A stepper motor's front shield joins it to a NEMA 23 plate (pilot 38.1 × 1.6, four M5 screws on a 47.14 mm square, heads behind the flange) and carries the front bearing. Measured back from the mounting face, a lip seal of 15 × 3 mm starts at 0.4, a wave washer needs 3.4 to 4.0, a 22 × 7 bearing sits from 4.0 to 11.0, and the stator begins at 11, with a 35 mm bore, a 56.4 mm square outside cut back at the corners to 19 from the axis, and windings that reach 5.6 forward and 24.75 to their octagon's flats, with wires on them up to 6.6. Four M3 tie screws at (25.3, -16) and its quarter turns have heads of 5.6 × 2.4 on 0.5 washers, which must stay under the mounting face. The 6.35 mm shaft end loads the bearing with 76 N, the air gap is 0.06 mm, hoses are aimed at it, and 10,000 are needed a year.

Flange, winding room and pockets in one piece, 10,000 times a year: a die casting in A380, parted at the back of the flange.

The flange is a full square, 5 mm thick, to carry the M5 holes. Behind it the corners are cut back like the stator's, which makes room for the screw heads.

With a 0.06 mm air gap, spigot and bearing seat must share one axis, so the 35 mm spigot and the 22 mm seat are turned in one chucking, and the 15 mm seal bore with them. In front of the seal a wall of 2 mm remains, with an opening of 10.5 mm round the shaft.

The tie screw heads end within 0.1 mm of the flange's side, so their pockets are open to the edge. At 3.3 mm deep, they leave head and washer 0.4 mm under the face. A shallow relief round the pilot lets the flange seat flat on its plate. A groove of 0.78 mm at the stator face takes a 1 mm sealing cord.

CAD program (FreeCAD, mm):

```python
"""Front shield."""

import math
import FreeCAD as App
import Part
from FreeCAD import Vector

SIDE, CORNER_R = 56.4, 3
FLANGE_T = 5
SHIELD_L = 11
CHANNEL = 19
CHANNEL_R = 4
LIP_R = 2.5
FACE_EDGE_R = 1.2
MOUNT_PITCH, MOUNT_D, MOUNT_CHAMFER = 47.14, 5.1, 0.4  # NEMA 23
PILOT_D, PILOT_H, OPENING_D = 38.1, 1.6, 10.5  # NEMA 23
PILOT_RELIEF_W, PILOT_RELIEF_DEPTH = 1, 0.2
TIE_AT, POCKET_W, POCKET_DEPTH = (25.3, -16), 8, 3.3
STOCK = 0.4  # on machined faces
FLANGE_DRAFT = 1
ROOM_DRAFT, BOSS_DRAFT, ROOT_R = 2, 3, 0.8
LEAD_IN = 0.3
M3_CLEAR = 3.4
WINDING_ROOM, WINDING_ROOM_R = 25, 2  # octagon round the end turns, to its flats
SHIELD_ROOM_DEPTH = 7
SPIGOT_D, SPIGOT_L, SPIGOT_RUN_OUT = 35, 1.5, 0.45  # centres in the honed stator bore
BOSS_GROOVE_R, BOSS_GROOVE_W, BOSS_GROOVE_DEPTH = 14.5, 2.9, 5.5  # cored between bearing seat and spigot
FRONT_SEAT_DEPTH = 7.6
LIP_SEAL_D = 15
LIP_SEAL_W = 3
GROOVE_W = 1.3
GROOVE_DEPTH = 0.78
STACK_SEAL = 26.35
STACK_SEAL_R = 3.5
POLES = 8
BEARING_D = 22


def tan(degrees):
    return math.tan(math.radians(degrees))


def polar(r, degrees, across=0):
    """The point r out along a direction, and across to its left."""
    c, s = math.cos(math.radians(degrees)), math.sin(math.radians(degrees))
    return (r * c - across * s, r * s + across * c)


def ring_of(count, r, start=0, across=0):
    return [polar(r, start + k * 360 / count, across) for k in range(count)]


def edges_at(shape, z):
    return [e for e in shape.Edges if all(abs(v.Z - z) < 1e-3 for v in e.Vertexes)]


TIES = ring_of(4, TIE_AT[0], across=TIE_AT[1])


def outline(corners, z):
    """A closed wire at z through corners (x, y, radius), each one rounded."""
    arcs = []
    for i, (x, y, r) in enumerate(corners):
        before, after = corners[i - 1], corners[(i + 1) % len(corners)]
        p = Vector(x, y, z)
        a = (Vector(before[0], before[1], z) - p).normalize()
        b = (Vector(after[0], after[1], z) - p).normalize()
        half = a.getAngle(b) / 2
        inward = (a + b).normalize()
        t = r / math.tan(half)
        arcs.append((p + a * t, p + inward * (r / math.sin(half) - r), p + b * t))
    edges = []
    for i, arc in enumerate(arcs):
        edges.append(Part.Arc(*arc).toShape())
        edges.append(Part.LineSegment(arc[2], arcs[(i + 1) % len(arcs)][0]).toShape())
    return Part.Wire(edges)


def cross_section(inset, z):
    """The square with its four corner channels."""
    a, c = SIDE / 2 - inset, CHANNEL - inset
    lip, channel = LIP_R - inset, CHANNEL_R + inset
    return outline([(a, -c, lip), (a, c, lip), (c, c, channel),
                    (c, a, lip), (-c, a, lip), (-c, c, channel),
                    (-a, c, lip), (-a, -c, lip), (-c, -c, channel),
                    (-c, -a, lip), (c, -a, lip), (c, -c, channel)], z)


def octagon(to_flats, r, z=0):
    corners = ring_of(POLES, to_flats / math.cos(math.pi / POLES), 180 / POLES)
    return outline([(x, y, r) for x, y in corners], z)


def rounded_square(half, r, z):
    return outline([(half, -half, r), (half, half, r), (-half, half, r), (-half, -half, r)], z)


def drafted(section, z, height, angle):
    """A section at z, drawn out by height (up or down) with its sides leaning in."""
    inset = abs(height) * tan(angle)
    return Part.makeLoft([section(0, z), section(inset, z + height)], True, True)


def turned(points):
    """A half section, (radius, z), revolved about z."""
    wire = Part.makePolygon([Vector(r, 0, z) for r, z in points + points[:1]])
    return Part.Face(wire).revolve(Vector(0, 0, 0), Vector(0, 0, 1), 360)


def bearing_boss(room_depth):
    """Seat and spigot as cast; z runs from the stack face into the casting."""
    tip, foot = -SPIGOT_L - STOCK, room_depth + 1
    r = SPIGOT_D / 2 + LEAD_IN
    return Part.makeCone(r, r + (foot - tip) * tan(ROOM_DRAFT), foot - tip, Vector(0, 0, tip))


def boss_groove():
    """The groove between seat and spigot."""
    tip, half = -SPIGOT_L - STOCK, BOSS_GROOVE_W / 2
    lean = (BOSS_GROOVE_DEPTH - tip) * tan(BOSS_DRAFT)
    groove = turned([(BOSS_GROOVE_R - half, tip), (BOSS_GROOVE_R - half + lean, BOSS_GROOVE_DEPTH),
                     (BOSS_GROOVE_R + half - lean, BOSS_GROOVE_DEPTH), (BOSS_GROOVE_R + half, tip)])
    return groove.makeFillet(ROOT_R, edges_at(groove, BOSS_GROOVE_DEPTH))


def winding_room(depth):
    """The room round the end turns."""
    room = drafted(lambda inset, z: octagon(WINDING_ROOM - inset, WINDING_ROOM_R - inset, z),
                   -STOCK, depth + STOCK, ROOM_DRAFT)
    room = room.cut(bearing_boss(depth))
    return room.makeFillet(ROOT_R, edges_at(room, depth))


def stack_face_cuts(seat_depth, recess_d, recess_depth):
    """What the lathe and the mill take from the side that faces the stack; the recess lies under the bearing seat."""
    r, seat, tip, floor = SPIGOT_D / 2, BEARING_D / 2, -SPIGOT_L, seat_depth + recess_depth
    lathe = turned([(0, -3), (SIDE, -3), (SIDE, 0), (r + 2, 0), (r + 2, SPIGOT_RUN_OUT), (r, SPIGOT_RUN_OUT),
                    (r, tip + LEAD_IN), (r - LEAD_IN, tip), (seat + 0.5, tip), (seat, tip + 0.5), (seat, seat_depth),
                    (recess_d / 2 + LEAD_IN, seat_depth), (recess_d / 2, seat_depth + LEAD_IN),  # the seal's lead-in
                    (recess_d / 2, floor), (0, floor)])
    depth = Vector(0, 0, GROOVE_DEPTH)
    outer = Part.Face(octagon(STACK_SEAL + GROOVE_W / 2, STACK_SEAL_R + GROOVE_W / 2)).extrude(depth)
    inner = Part.Face(octagon(STACK_SEAL - GROOVE_W / 2, STACK_SEAL_R - GROOVE_W / 2)).extrude(depth)
    return lathe.fuse(outer.cut(inner))


SHIELD_BACK = App.Placement(Vector(0, 0, SHIELD_L), App.Rotation(Vector(1, 0, 0), 180)).toMatrix()


def screw_pocket():
    """The pocket of a tie screw, open to the flange's edge."""
    def slot(inset, z):
        r = POCKET_W / 2 + tan(BOSS_DRAFT) - inset
        x, y = TIE_AT
        end = x + POCKET_W
        a, b = Vector(x, y + r, z), Vector(x, y - r, z)
        c, d = Vector(end, y - r, z), Vector(end, y + r, z)
        return Part.Wire([Part.Arc(a, Vector(x - r, y, z), b).toShape(),
                          Part.LineSegment(b, c).toShape(),
                          Part.Arc(c, Vector(end + r, y, z), d).toShape(),
                          Part.LineSegment(d, a).toShape()])

    pocket = drafted(slot, -1, POCKET_DEPTH + 1, BOSS_DRAFT)
    return pocket.makeFillet(0.5, edges_at(pocket, POCKET_DEPTH))


def front_shield_casting():
    """Parted at the back of the flange."""
    flange = drafted(lambda inset, z: rounded_square(SIDE / 2 - inset, CORNER_R - inset, z),
                     FLANGE_T, -FLANGE_T - STOCK, FLANGE_DRAFT)
    flange = flange.makeFillet(FACE_EDGE_R, edges_at(flange, -STOCK))
    body = drafted(cross_section, FLANGE_T, SHIELD_L - FLANGE_T + STOCK, FLANGE_DRAFT)
    body = body.makeFillet(ROOT_R, edges_at(body, SHIELD_L + STOCK))
    r = PILOT_D / 2 + STOCK
    pilot = Part.makeCone(r - PILOT_H * tan(BOSS_DRAFT), r, PILOT_H, Vector(0, 0, -PILOT_H))
    boss = bearing_boss(SHIELD_ROOM_DEPTH).transformed(SHIELD_BACK)
    casting = flange.fuse(body).fuse(pilot).fuse(boss).removeSplitter()
    casting = casting.cut(winding_room(SHIELD_ROOM_DEPTH).transformed(SHIELD_BACK))
    casting = casting.cut(boss_groove().transformed(SHIELD_BACK))
    pocket = screw_pocket()
    for k in range(4):
        casting = casting.cut(pocket.rotated(Vector(0, 0, 0), Vector(0, 0, 1), k * 90))
    return casting


shield = front_shield_casting()
r = PILOT_D / 2
shield = shield.cut(turned([(SIDE, 0), (r + PILOT_RELIEF_W, 0), (r + PILOT_RELIEF_W, PILOT_RELIEF_DEPTH),
                            (r, PILOT_RELIEF_DEPTH), (r, LEAD_IN - PILOT_H),
                            (r - LEAD_IN, -PILOT_H), (r - LEAD_IN, -3), (SIDE, -3)]))
shield = shield.cut(stack_face_cuts(FRONT_SEAT_DEPTH, LIP_SEAL_D, LIP_SEAL_W).transformed(SHIELD_BACK))
shield = shield.cut(Part.makeCylinder(OPENING_D / 2, SHIELD_L, Vector(0, 0, -3)))
for x in (-MOUNT_PITCH / 2, MOUNT_PITCH / 2):
    for y in (-MOUNT_PITCH / 2, MOUNT_PITCH / 2):
        shield = shield.cut(Part.makeCylinder(MOUNT_D / 2, FLANGE_T + 2, Vector(x, y, -1)))
        shield = shield.cut(Part.makeCone(MOUNT_D / 2 + MOUNT_CHAMFER, MOUNT_D / 2, MOUNT_CHAMFER, Vector(x, y, 0)))
for x, y in TIES:
    shield = shield.cut(Part.makeCylinder(M3_CLEAR / 2, SHIELD_L + 2, Vector(x, y, -1)))

result = shield.removeSplitter()
Part.show(result)
```
